- Pivot for the rear end of a lift link on a sewer crawler.
- Datum: the outer face of a fixed bracket, 6.35 mm thick, with an 8 mm hole. Behind it there is room for an M8 nut, 6.8 mm high.
- Link: 4.76 mm plate with a pressed-in plastic bush of 10 mm bore. The bush's 1 mm flange runs against the bracket, so the link's outer face lies 5.76 mm out.
- The link must swing 52 degrees freely, with little side play, and must not come off.
- Load: about 100 N along the link.
- Room: a strap passes 12 mm outside the bracket's face.
- It is fitted from outside with a spanner.
- Under water at times, with grit.
- 300 a year.

One turned piece does three jobs: stud, journal and head. It is 303 stainless, which runs well in a plastic bush and doesn't rust in it.

The journal is 9.96 mm across, 0.04 mm under the bush, and 6.16 mm long. Its shoulder clamps on the bracket, so tightening the nut can't pinch the link; 0.4 mm of side play remains. Pressure on the bush is 100 / (10 × 5) = 2 MPa.

The M8 stud is 13.5 mm long: 6.35 mm through the bracket and 7.15 mm for the nut. The thread starts 4.5 mm behind the shoulder, so a plain shank fills most of the bracket's hole. That shank is 7.9 mm across, since at 8 mm, like the hole, it would have no play to push it in. The thread passes too: M8 in the usual 6g is at most 7.97 mm across.

A 20 mm head keeps the link on. It is 3.5 mm thick, which puts its face 9.7 mm out and leaves over 2 mm to the strap. Two flats across 17 mm take a thin spanner.

The part in FreeCAD (millimetres):

```python
"""Link pin."""

import FreeCAD as App
import Part
from FreeCAD import Vector

SIDES = (1, -1)
PLATE = 4.76
THICK = 6.35
PIN_D = 10
PIN_PLAY, LINK_PLAY = 0.04, 0.4  # across a pin and along it
BLOCK_X = 43
BRACKET_FACE = BLOCK_X + THICK
LINK_X = BRACKET_FACE + 1
LINK_FACE = LINK_X + PLATE + LINK_PLAY
LINK_STUD = 13.5


def turned(*points):
    """Revolves a profile of (diameter, z) about z."""
    corners = [Vector(0, d / 2, z) for d, z in points]
    profile = Part.Face(Part.makePolygon(corners + corners[:1]))
    return profile.revolve(Vector(0, 0, 0), Vector(0, 0, 1), 360)


journal = LINK_FACE - BRACKET_FACE
# the plain shank has 0.1 mm of play in the bracket's hole; the thread is drawn at its nominal size
pin = turned(
    (0, -LINK_STUD),
    (7, -LINK_STUD),
    (8, 0.5 - LINK_STUD),
    (8, -4.5),
    (7.9, -4.5),
    (7.9, 0),
    (PIN_D - PIN_PLAY, 0),
    (PIN_D - PIN_PLAY, journal),
    (20, journal),
    (20, journal + 2.5),
    (18, journal + 3.5),
    (0, journal + 3.5),
)
for s in SIDES:
    pin = pin.cut(Part.makeBox(20, 5, 4, Vector(-10, s * 11 - 2.5, journal)))  # for a 17 mm spanner

result = pin.removeSplitter()
Part.show(result)
```
